A 300 mm axial fan draws air through a finned cooler, and this part joins the two so that the air can't go round the fins. With the fan's axis and the rear face of the cooler's side flanges as datum, the fins fill 480 x 300 mm from 56 to 152 mm ahead, between side plates 480 mm apart, and the flanges have M5 threads at ±257 mm across and ±140 mm up. It also carries the fan's bracket, about 4 kg in all, by M5 screws at ±182 and ±50 mm; a pipe clamp above, by M5 screws 82 mm ahead at -175, 90 and 180 mm; and air guides above and below, by M5 screws 140 mm ahead at 0 and ±200 mm. Wires cross its top and back; 300 are needed a year.

The fan sets the height. Its opening is 308 mm, 4 mm clear all round, and 16 mm of sheet above and below it makes 340 mm. The fins are only 300 mm high, which would leave an 18.5 mm slot over and under them, 12% of their face.

I therefore fold a channel from 1.5 mm DC01 that reaches forward past the fins, and turn its front edges inward as lips. The lips stand 0.75 mm ahead of the fins and end 0.5 mm from their top and bottom, so they shut both slots.

The channel is 479 mm wide, which leaves 0.5 mm a side between the side plates before coating. The plates are coated too, and two coats of about 0.08 mm bring that down to 0.34 mm. With 0.2 mm a side they would leave only 0.04 mm, and the channel could jam. Its back runs on as ears to 536 mm, with 5.5 mm holes for the flange screws.

Thirteen holes of 6.4 mm take clinch nuts for bracket, clamp and guides, because 1.5 mm sheet is too thin for a good M5 thread. Seven small slots take cable tie mounts. The part is laser cut, folded and powder coated.

The part in CadQuery (millimetres):

```python
"""Shroud. Its back lies on z = 0; its lips close the gaps above and below the fins."""

import cadquery as cq

BOTH = (-1, 1)
SHEET = 1.5
BASE_T = 2.5
FOLD_PLAY = 0.5  # a side, where folded and coated sheets nest
WINDOW_H = 322
SILL_Z = 140
AIR_Z = SILL_Z + WINDOW_H / 2
RETURN_X = 143
SUPPLY_X = 215
GLAND_X = (RETURN_X + SUPPLY_X) / 2
ROW_PITCH = 24
COIL_ROWS = 4
FIN_Y = 30
FIN_H = 300
FIN_PITCH = 3.2
PACK_FINS = 30
PACKS = 5
FIN_D, PACK_L = COIL_ROWS * ROW_PITCH, PACK_FINS * FIN_PITCH
COIL_X, COIL_Y = PACKS * PACK_L / 2, FIN_Y + FIN_D / 2
BAFFLE_SCREWS = [(k * 200, 42) for k in (-1, 0, 1)]
SHROUD_Y, SHROUD_W, SHROUD_H, SHROUD_EAR, SHROUD_EAR_H = 182, 2 * (COIL_X - FOLD_PLAY), 340, 28, 320
SHROUD_SCREWS = [(s * (COIL_X + 17), k * 140) for s in BOTH for k in BOTH]
FAN_D = 300
FAN_GAP = 4
STRAP_W = 334
STRAP_SCREWS = [(s * (STRAP_W / 2 + 15), k * 50) for s in BOTH for k in BOTH]
CLAMP_Y = 100
TRAY_SCREW_X = 90
CLAMP_SCREW_X = (-175, TRAY_SCREW_X, 180)
TIE_MOUNT_L = 7.93
TIE_MOUNT_W = 4.75
SENSOR_X, SENSOR_Y, SENSOR_PITCH = -215, 165, 110  # the thermostats' wires go across the shroud's top and down its back
CLINCH = {4: (5.4, 7.9, 2), 5: (6.4, 8.7, 2), 6: (8.7, 11, 4)}  # shank, body, height
CLEAR = {3: 3.4, 4: 4.5, 5: 5.5, 6: 6.6, 8: 9, 10: 11}

# x, distance from the shroud's back, angle
TOP_TIE_MOUNTS = [
    *((35 - k * SENSOR_PITCH, SHROUD_Y - SENSOR_Y, 0) for k in range(3)),
    (130, SHROUD_Y - 122, 30),
    (GLAND_X, SHROUD_Y - 60, 90),
]
BACK_TIE_MOUNTS = [(SENSOR_X, 400 - k * SENSOR_PITCH - AIR_Z) for k in range(2)]

y, lip, z = (SHROUD_H - SHEET) / 2, FIN_H / 2 + 0.5, SHROUD_Y - COIL_Y + FIN_D / 2 + SHEET

# Folded sheet, at an inside radius of its thickness
inside = (
    cq.Workplane("XY")
    .box(SHROUD_W, SHROUD_H - 2 * SHEET, z - SHEET / 2, centered=(True, True, False))
    .edges("|X")
    .fillet(SHEET)
)
shroud = (
    cq.Workplane("XY", origin=(0, 0, -SHEET))
    .box(SHROUD_W, SHROUD_H, z + 1.5 * SHEET, centered=(True, True, False))
    .edges("|X")
    .fillet(2 * SHEET)
    .cut(inside)
    .cut(cq.Workplane("XY", origin=(0, 0, z)).box(SHROUD_W, 2 * lip, 2 * SHEET))
)

# Ears
shroud = shroud.union(
    cq.Workplane("XY", origin=(0, 0, -SHEET))
    .box(2 * (COIL_X + SHROUD_EAR), SHROUD_EAR_H, SHEET, centered=(True, True, False))
)

# Holes in the back
shroud = (
    shroud
    .cut(cq.Workplane("XY").circle(FAN_D / 2 + FAN_GAP).extrude(4, both=True))
    .cut(cq.Workplane("XY").pushPoints(SHROUD_SCREWS).circle(CLEAR[5] / 2).extrude(4, both=True))
    .cut(cq.Workplane("XY").pushPoints(STRAP_SCREWS).circle(CLINCH[5][0] / 2).extrude(4, both=True))
    .cut(cq.Workplane("XY").pushPoints(BACK_TIE_MOUNTS).rect(TIE_MOUNT_W, TIE_MOUNT_L).extrude(4, both=True))
)

# Clamp screws in the top, baffle screws in top and bottom
shroud = shroud.cut(
    cq.Workplane("XZ", origin=(0, y, 0))
    .pushPoints([(x, SHROUD_Y - CLAMP_Y) for x in CLAMP_SCREW_X])
    .circle(CLINCH[5][0] / 2)
    .extrude(4, both=True)
).cut(
    cq.Workplane("XZ")
    .pushPoints([(u, SHROUD_Y - v) for u, v in BAFFLE_SCREWS])
    .circle(CLINCH[5][0] / 2)
    .extrude(SHROUD_H, both=True)
)

# Tie mounts in the top
for x, v, angle in TOP_TIE_MOUNTS:
    shroud = shroud.cut(
        cq.Workplane("XZ", origin=(x, SHROUD_H / 2, v))
        .transformed(rotate=(0, 0, angle))
        .rect(TIE_MOUNT_L, TIE_MOUNT_W)
        .extrude(BASE_T)
    )

result = shroud
```
